This is the fixed cover at the front of a round floor robot's top; three keys are pressed through it. Datum: the robot's middle, nose toward -y, z up from the floor.
- It lies on a deck at z 81.5, flush with a lid at z 84.
- The lid's opening reaches x ±45 and y -51.5, with rear corners of R19.5.
- The deck's front edge is an R147.6 arc about (0, -2.2), with an R15.6 scoop about (0, -148), blended by R16.
- Button: 25.4 across at (0, -89). Keys: 15.2 x 6, R2.4, at (±15.4, -65). Their wider flanges stay underneath.
- Holes of 2.5 come up from below at (±29, -62) and (±29, -98), seats at z 74.6, and at (±32, -116), seats at z 73.
- It keeps down the lid's hinge arcs: inner radius 2.5 about y -128, z 82.3, from x ±41.2 outward.
- 60,000 a year.

The panel is seen and touched, and has to hold itself, the keys and the lid's hinge. One moulding in ABS does all of that, with everything on its underside drawn straight down, so the mould needs no slides.

The plate fills the 2.5 mm between deck and lid top. It is 89 mm wide, which leaves a 0.5 mm seam to the lid. Its front edge follows the deck's edge and its scoop, rises 0.4 mm and then slopes back by 3.8 mm.

The openings leave 0.3 mm round the button and 0.25 mm round the keys, too little for their flanges to pass. Six bosses, 4.6 mm across, reach down to the seats. They are cored for 2.2 mm tapping screws, and the holes end 2.2 mm under the visible face.

Two saddles of R2.35 reach into the hinge arcs with 0.15 mm of play. They keep the lid from lifting out, yet let it turn.

CAD program (CadQuery, mm):

```python
"""Panel."""

from math import hypot, radians, sqrt, tan
import cadquery as cq

SIDES = (-1, 1)
RIB_DRAFT = 0.6
SMALL_PILOT = 1.75
SMALL_BOSS = 4.6
LEAD_IN = 0.3
TOP = 84
DECK = 81.5
LIP_R = 149.8
LIP_SHIFT = 2.2
PANEL_HALF, PANEL_REAR, PANEL_CORNER, PANEL_BEVEL = 44.5, -52, 19, 3.8
EYE_Y = -148
SCOOP_R = 15.6
SCOOP_BLEND = 16
CLEAN_Y, CLEAN_D, KEY_X, KEY_Y, KEY_L, KEY_W, KEY_CORNER = -89, 25.4, 15.4, -65, 15.2, 6, 2.4
HINGE_Y = -128
HINGE_Z = 82.3
HINGE_PLAY = 0.15
TRUNNION_IN = 2.5
TRUNNION_X = 41.2
TRAY_FLOOR = 73
KEY_BOSSES = [(s * 29, y) for s in SIDES for y in (-62, -98)]
PANEL_BOSSES = [(s * 32, -116) for s in SIDES]
KEYS = [(0, CLEAN_Y), (-KEY_X, KEY_Y), (KEY_X, KEY_Y)]
BOARD_T = 1.6
KEY_BOARD_TOP = TRAY_FLOOR + BOARD_T


def nose(inset, z):
    """The deck's front edge with its scoop, drawn in by the inset."""
    lip, scoop, blend = LIP_R - LIP_SHIFT - inset, SCOOP_R + inset, SCOOP_BLEND - inset
    # centre of the blend between lip and scoop
    to_lip, to_scoop, apart = lip - blend, scoop + blend, -LIP_SHIFT - EYE_Y
    down = (apart**2 + to_lip**2 - to_scoop**2) / (2 * apart)
    cx, cy = sqrt(to_lip**2 - down**2), -LIP_SHIFT - down
    # ends and middle of the blend
    ax, ay = cx * lip / to_lip, -LIP_SHIFT - down * lip / to_lip
    bx, by = cx * scoop / to_scoop, EYE_Y + (cy - EYE_Y) * scoop / to_scoop
    mx, my = (ax + bx) / 2 - cx, (ay + by) / 2 - cy
    k = blend / hypot(mx, my)
    mx, my = cx + k * mx, cy + k * my
    return (
        cq.Workplane("XY", origin=(0, 0, z))
        .moveTo(0, lip - LIP_SHIFT)
        .threePointArc((lip, -LIP_SHIFT), (ax, ay))
        .threePointArc((mx, my), (bx, by))
        .threePointArc((0, EYE_Y + scoop), (-bx, by))
        .threePointArc((-mx, my), (-ax, ay))
        .threePointArc((-lip, -LIP_SHIFT), (0, lip - LIP_SHIFT))
        .close()
    )


def turned(*points):
    """A profile in x and z, revolved about z."""
    return cq.Workplane("XZ").polyline(points).close().revolve(360, (0, 0, 0), (0, 1, 0))


def boss(foot):
    """A round boss from the deck down to its foot."""
    r = SMALL_BOSS / 2
    less = (DECK - foot) * tan(radians(RIB_DRAFT))
    return turned((0, DECK), (r, DECK), (r - less, foot), (0, foot))


def cored(z0, z1):
    """A deep hole with a lead-in, drafted from its mouth at z0 and SMALL_PILOT across half way in."""
    slope = tan(radians(RIB_DRAFT))
    less = (z1 - z0) * slope
    r = (SMALL_PILOT + less) / 2
    lead = LEAD_IN / (1 - slope)
    return turned(
        (0, z0), (r + LEAD_IN, z0), (r + LEAD_IN - lead, z0 + lead), (r - less, z1), (0, z1)
    )


def hinge_drum(r, x0, x1, top):
    """Round the lid's axis and below top."""
    half = sqrt(r**2 - (HINGE_Z - top) ** 2)
    return (
        cq.Workplane("YZ", origin=(x0, 0, 0))
        .moveTo(HINGE_Y - half, top)
        .threePointArc((HINGE_Y, HINGE_Z - r), (HINGE_Y + half, top))
        .close()
        .extrude(x1 - x0)
    )


bevel = cq.Solid.makeLoft([nose(0, DECK + 0.4).val(), nose(PANEL_BEVEL, TOP).val()], True)
panel_plan = (
    cq.Workplane("XY", origin=(0, 0, DECK))
    .polyline([(-PANEL_HALF, -170), (PANEL_HALF, -170), (PANEL_HALF, PANEL_REAR), (-PANEL_HALF, PANEL_REAR)])
    .close()
    .extrude(TOP - DECK)
    .edges("|Z and >Y")
    .fillet(PANEL_CORNER)
)
panel = nose(0, DECK).extrude(0.4).union(cq.Workplane(obj=bevel)).intersect(panel_plan)

clean_hole = (
    cq.Workplane("XY", origin=(0, 0, DECK))
    .pushPoints(KEYS[:1])
    .circle((CLEAN_D + 0.6) / 2)
    .extrude(TOP - DECK)
)
key_holes = (
    cq.Workplane("XY", origin=(0, 0, DECK))
    .pushPoints(KEYS[1:])
    .rect(KEY_L + 0.5, KEY_W + 0.5)
    .extrude(TOP - DECK)
    .edges("|Z")
    .fillet(KEY_CORNER + 0.25)
)
panel = panel.cut(clean_hole).cut(key_holes)

# bosses, and the saddles that keep the lid's hinge arcs down
for spots, foot in ((KEY_BOSSES, KEY_BOARD_TOP), (PANEL_BOSSES, TRAY_FLOOR)):
    for x, y in spots:
        panel = panel.union(boss(foot).translate((x, y, 0)))
        panel = panel.cut(cored(foot, DECK + 0.3).translate((x, y, 0)))
saddle = hinge_drum(TRUNNION_IN - HINGE_PLAY, TRUNNION_X, PANEL_HALF - 0.1, DECK)
panel = panel.union(saddle).union(saddle.mirror("YZ"))

result = panel
```
